This cap closes the top of a robot's wrist, over a drive board. Cartons and people bump into it, and it comes off for service. The datum is the point where the wrist's upright axis meets the pitch axis; z is up, and x points to the forearm.

- The housing below is round, radius 52. Its open top is a slanted face that passes through the datum and rises toward +x at 43.9°.
- Four M3 threads, parallel to the axis, lie at radius 48.5, at ±70° and ±135° from x. They begin 2 below the slanted face.
- The board is 68 across and 23.5 up; its plugs and wires reach 55 up.
- Keep below z = 90.
- The colour must survive scratches. 200 a year.

ABS, moulded in colour, takes knocks and shows no bare spot where it is scratched. The parting follows the slanted ledge, so the part leaves the mould along the wrist's axis.

A turret stands on that ledge, about 43 in radius below its rounded top edge, and its top face is 72 up. With a 3 mm wall the inside ends at 69, above the wires, and clears the board all round. The turret widens downward by 1°, which is the draft its long low side needs.

Screws parallel to the axis would meet the ledge askew. Each therefore has an upright boss with a flat seat 7 above the slanted face, and a well for its head.

A knock on the turret bends its root. There the outside has a radius of 1.5 and the inside mouth one of 4, so the wall stays nearly even round the corner on the low side and the flanks. Toward the forearm, where ledge and turret meet at 46°, the corner is still 4.6 thick, half as much again as the wall, and can sink. The mouth's radius must grow to 4.5 before the mould is cut: that brings the corner to 3.8, and still clears the screw holes.

CAD program (CadQuery, mm):

```python
"""Wrist cap. A turret on a slanted ledge, with four bosses."""

import math
import cadquery as cq

WRIST_R = 52
WRIST_TOP, TURRET_R = 72, 43
CAP_WALL = 3
CLEAR = {2.5: 2.9, 3: 3.4, 4: 4.5, 5: 5.5, 6: 6.6, 8: 9, 10: 11, 12: 13.5}


def circle(d, n, start=0):
    return [(d / 2 * math.cos(a), d / 2 * math.sin(a)) for a in (math.radians(start + 360 * k / n) for k in range(n))]


def slant(x, drum, limb, y):
    start, stop = cq.Vector(x, 0, drum), cq.Vector(-limb, 0, -y)
    return cq.Plane((start + stop) * 0.5, stop - start, cq.Vector(0, 1, 0).cross(stop - start))


LEDGE = slant(WRIST_R + 2, WRIST_R, WRIST_R, 50)
TURRET_SCREWS, TURRET_BOSS = [p for a in (70, 135, -70, -135) for p in circle(97, 1, a)], 7


def on_ledge(x):
    return LEDGE.origin.z - (x - LEDGE.origin.x) * LEDGE.zDir.x / LEDGE.zDir.z


def above_ledge(rise):
    """A workplane parallel to the ledge, higher by rise."""
    return cq.Workplane(cq.Plane((0, 0, on_ledge(0) + rise), (0, 1, 0), LEDGE.zDir))


def turret(wall):
    drum = cq.Solid.makeCone(TURRET_R + 2 - wall, TURRET_R - 0.5 - wall, 140, cq.Vector(0, 0, WRIST_TOP - wall - 140))
    return cq.Workplane(obj=drum).edges("%CIRCLE").fillet(7 - wall)


cover = (
    above_ledge(0)
    .ellipse(WRIST_R, WRIST_R / LEDGE.zDir.z)
    .copyWorkplane(above_ledge(5))
    .ellipse(WRIST_R - 0.2, (WRIST_R - 0.2) / LEDGE.zDir.z)
    .loft()
    .union(turret(0))
)
root_top = on_ledge(TURRET_R) + 5
cover = cover.edges().filter(lambda e: abs(e.BoundingBox().zmax - root_top) < 1).fillet(CAP_WALL / 2)  # root of the turret

for x, y in TURRET_SCREWS:
    z = on_ledge(x) + TURRET_BOSS
    cover = (
        cover.union(cq.Workplane(obj=cq.Solid.makeCone(3.6, 3.4, 12, cq.Vector(x, y, z - 12))))
        .cut(cq.Workplane(obj=cq.Solid.makeCone(2.9, 3.2, 20, cq.Vector(x, y, z))))
        .cut(cq.Workplane(obj=cq.Solid.makeCylinder(CLEAR[3] / 2, 12, cq.Vector(x, y, z - 12))))
    )

below = cq.Workplane(LEDGE).rect(400, 400).extrude(-200)
cover = cover.cut(turret(CAP_WALL)).cut(below)

seat = cover.faces(cq.selectors.DirectionMinMaxSelector(LEDGE.zDir, directionMax=False)).val()
mouth = max(seat.innerWires(), key=lambda wire: wire.Length())
cover = cover.newObject(mouth.Edges()).fillet(CAP_WALL + 1)  # thins the corner behind the root

result = cover
```
